A small floor robot drives on two wheels, and each needs a tyre of 66 mm rolling diameter. It covers an ABS rim that is 17 mm wide, with a radius of 29 mm in the middle and 28.85 mm at both edges.

Each wheel carries about 15 N and turns at up to 85 rpm. The drive can put 0.6 N m into it for a moment, when it climbs a 5 mm door strip. The tyre must grip smooth wet tiles and rug edges, leave no marks, and never creep round the rim. Make 300,000 a year.

Grip without creep points to a soft thermoplastic elastomer moulded straight onto the rim. It bonds to ABS over the whole width. At 0.6 N m the bond carries 21 N on about 3,100 mm², which is under 0.01 MPa. Nothing has to be glued or stretched on.

A band 2.5 mm thick carries two rows of 28 blocks, 1.5 mm high. The blocks bite on a strip's edge and give water somewhere to go.

The rows are staggered by half a pitch. The pitch is 7.4 mm at the tread and a block is 4.8 mm long, so one row's blocks overlap the other's gaps and the wheel rolls evenly.

The mould parts between the rows. Each row narrows slightly toward its own edge and draws off that way, so the tread needs no slides.

The part in CadQuery (millimetres):

```python
"""Tyre. It turns about z, which points away from the robot's middle; the middle of the rim's width is at z = -10.5."""

import cadquery as cq

DRAFT = 0.7
WHEEL_R, WHEEL_W, TRACK, RIM_R, TREADS = 33, 17, 225, 29, 28
ARM_TILT = 8
CASE_Y = 123

WHEEL_Z = (TRACK / 2 - WHEEL_W / 2 - CASE_Y, TRACK / 2 + WHEEL_W / 2 - CASE_Y)
WHEEL_MID = sum(WHEEL_Z) / 2

result = (
    cq.Workplane("XZ")
    .polyline([
        (RIM_R - 0.15, WHEEL_Z[0]),
        (RIM_R, WHEEL_MID),
        (RIM_R - 0.15, WHEEL_Z[1]),
        (WHEEL_R - 1.6, WHEEL_Z[1]),
        (WHEEL_R - 1.5, WHEEL_MID),
        (WHEEL_R - 1.6, WHEEL_Z[0]),
    ])
    .close()
    .revolve(360, (0, 0, 0), (0, 1, 0))
)

# Two staggered rows of blocks
block = (
    cq.Workplane("XY")
    .center(-WHEEL_R, 0)
    .rect(6, 4.8)
    .extrude(WHEEL_W / 2, taper=DRAFT)
    .intersect(cq.Workplane("XY").circle(WHEEL_R).extrude(WHEEL_W / 2, taper=DRAFT))
)
for tread, phase in ((block.mirror("XY"), 0), (block, 180 / TREADS)):
    solid = tread.solids().val()
    row = (
        cq.Workplane("XY", origin=(0, 0, WHEEL_MID))
        .polarArray(0, 270 + ARM_TILT + phase, 360, TREADS)
        .eachpoint(lambda loc: solid.moved(loc), useLocalCoordinates=True)
    )
    result = result.union(row)
```
